We need the floor of a spraying drone's body, 200 a year. Six arms leave it at 60° steps from +x. Positions are in mm from its centre.

- Each arm: M3 screws at radius 190 and M3 bolts at radius 139, both 20 to either side of the arm's axis. Full thrust lifts with 850 N at the outer pair and presses down with 770 N at the inner.
- M3 posts: radius 88, midway between arms; radius 168 at 15, 90, 165, 195, 270 and 345°.
- Walls midway between arms, at radius 177: tabs 16 × 2, 42 to either side.
- Four legs, M4: x ±138.4 at y ±68 and ±104; x ±120.4 at y ±75 and ±97.
- Circuit board, M3: ±46, ±26.
- Spray controller: M3 at ±32, 160; its lead at -14, 148.
- Battery-lead grips, 12.7 across: x ±10 and ±30, y -110.
- A driver must reach screws below at ±96, ±102.

Chemical mist comes from underneath.

Everything here is a flat pattern of holes, so I cut it by laser from 2 mm 7075 sheet and anodise it black against the chemicals. It weighs about 0.64 kg: 115,000 mm² × 2 mm × 0.0028 g/mm³.

The outline reaches 198 mm at each arm, on a flat 50 mm wide. That leaves 6.3 mm of metal outside the root screws' holes. Between the arms the edge bulges to 190 mm, where six more M3 holes stand.

I cut no lightening windows, since mist comes from below. M3 holes are 3.4 mm and M4 holes 4.5 mm, so that the many screws start together. The wall slots are 16.4 × 2.2 mm, enough for the tabs to drop in. The driver's four passages are 10 mm, a size that rubber plugs can close afterwards.

CAD program (FreeCAD, mm):

```python
"""Bottom plate."""

import math
import FreeCAD as App
import Part
from FreeCAD import Vector

ARM_Z = 505  # arm axes over the ground the drone stands on
ARMS = range(6)
ARM_PITCH = 60
CLEAR = {2.5: 2.9, 3: 3.4, 4: 4.5}
PLATE_T = 2
PLATE_GAP = 42
PLATE_R, PLATE_FLAT = 198, 25  # flats at the arms: distance and half width
BOTTOM_BULGE = 190
RIM_HOLE_R = 185.5
WALL_R = 177
TAB_AT = 42
TAB_SLOT = (16.4, 2.2)
INNER_POST_R = 88
DOME_SCREW_R, DOME_SCREW_ANGLES = 168, (15, 90, 165, 195, 270, 345)
BOARD_SCREWS = [(x, y) for x in (-46, 46) for y in (-26, 26)]
LEAD_X = (-30, -10, 10, 30)
LEAD_HOLE_Y = -110
CORD_GRIP_HOLE = 12.7
GROMMET_HOLE = 10
BOX_Y = 160
BOX_SCREW_X = 32
BOX_LEAD_AT = (-14, 148)
ROOT_R = 186
ROOT_T = 8
BOLT_Y = 20
CLAMP_R = 139
SKID_X = 302
SKID_Z = 20
LEG_Y = 86
SPLAY = 18.5
SOCKET_SCREWS = [(x, s * y) for x, y in ((-9, 18), (-27, 11)) for s in (-1, 1)]
SIN, COS = math.sin(math.radians(SPLAY)), math.cos(math.radians(SPLAY))
FLOOR_Z = ARM_Z - PLATE_GAP / 2  # inside of the bottom plate
BELLY_Z = FLOOR_Z - PLATE_T
LEG_TOP = (BELLY_Z - SKID_Z) / COS
LEG_TOP_X = SKID_X - LEG_TOP * SIN
HANGER_X = 96
HANGER_SCREW = 16
TANK_SCREWS = [(x * HANGER_X, y * (LEG_Y + HANGER_SCREW)) for x in (-1, 1) for y in (-1, 1)]


def polar(r, angle, across=0):
    a = math.radians(angle)
    return r * math.cos(a) - across * math.sin(a), r * math.sin(a) + across * math.cos(a)


def plate_blank(bulge):
    points = [Vector(*polar(PLATE_R, k * ARM_PITCH, s * PLATE_FLAT)) for k in ARMS for s in (-1, 1)]
    outline = Part.Face(Part.makePolygon(points + points[:1]))
    blank = outline.extrude(Vector(0, 0, PLATE_T))
    return blank.fuse(Part.makeCylinder(bulge, PLATE_T)).removeSplitter()


ROOT_SCREW_AT = [polar(ROOT_R + ROOT_T / 2, k * ARM_PITCH, s * BOLT_Y) for k in ARMS for s in (-1, 1)]
CLAMP_BOLT_AT = [polar(CLAMP_R, k * ARM_PITCH, s * BOLT_Y) for k in ARMS for s in (-1, 1)]
INNER_POST_AT = [polar(INNER_POST_R, (k + 0.5) * ARM_PITCH) for k in ARMS]
DOME_SCREW_AT = [polar(DOME_SCREW_R, a) for a in DOME_SCREW_ANGLES]
LEG_SCREW_AT = [(s * (LEG_TOP_X + x), t * LEG_Y + y) for s in (-1, 1) for t in (-1, 1) for x, y in SOCKET_SCREWS]
BOX_SCREW_AT = [(s * BOX_SCREW_X, BOX_Y) for s in (-1, 1)]
CORD_GRIP_AT = [(x, LEAD_HOLE_Y) for x in LEAD_X]
RIM_HOLE_AT = [polar(RIM_HOLE_R, (k + 0.5) * ARM_PITCH) for k in ARMS]

cuts = []
for k in ARMS:
    for s in (-1, 1):
        corner = Vector(WALL_R - TAB_SLOT[1] / 2, s * TAB_AT - TAB_SLOT[0] / 2, -1)
        slot = Part.makeBox(TAB_SLOT[1], TAB_SLOT[0], PLATE_T + 2, corner)
        slot.rotate(Vector(0, 0, 0), Vector(0, 0, 1), (k + 0.5) * ARM_PITCH)
        cuts.append(slot)

for spots, d in (
    (ROOT_SCREW_AT + CLAMP_BOLT_AT + INNER_POST_AT + DOME_SCREW_AT, CLEAR[3]),
    (TANK_SCREWS, GROMMET_HOLE),  # the driver's way to the tank screws
    (BOARD_SCREWS + BOX_SCREW_AT + RIM_HOLE_AT, CLEAR[3]),
    (LEG_SCREW_AT, CLEAR[4]),
    (CORD_GRIP_AT, CORD_GRIP_HOLE),
    ([BOX_LEAD_AT], GROMMET_HOLE),
):
    for x, y in spots:
        cuts.append(Part.makeCylinder(d / 2, PLATE_T + 2, Vector(x, y, -1)))

plate = plate_blank(BOTTOM_BULGE).cut(cuts)

result = plate
Part.show(result)
```
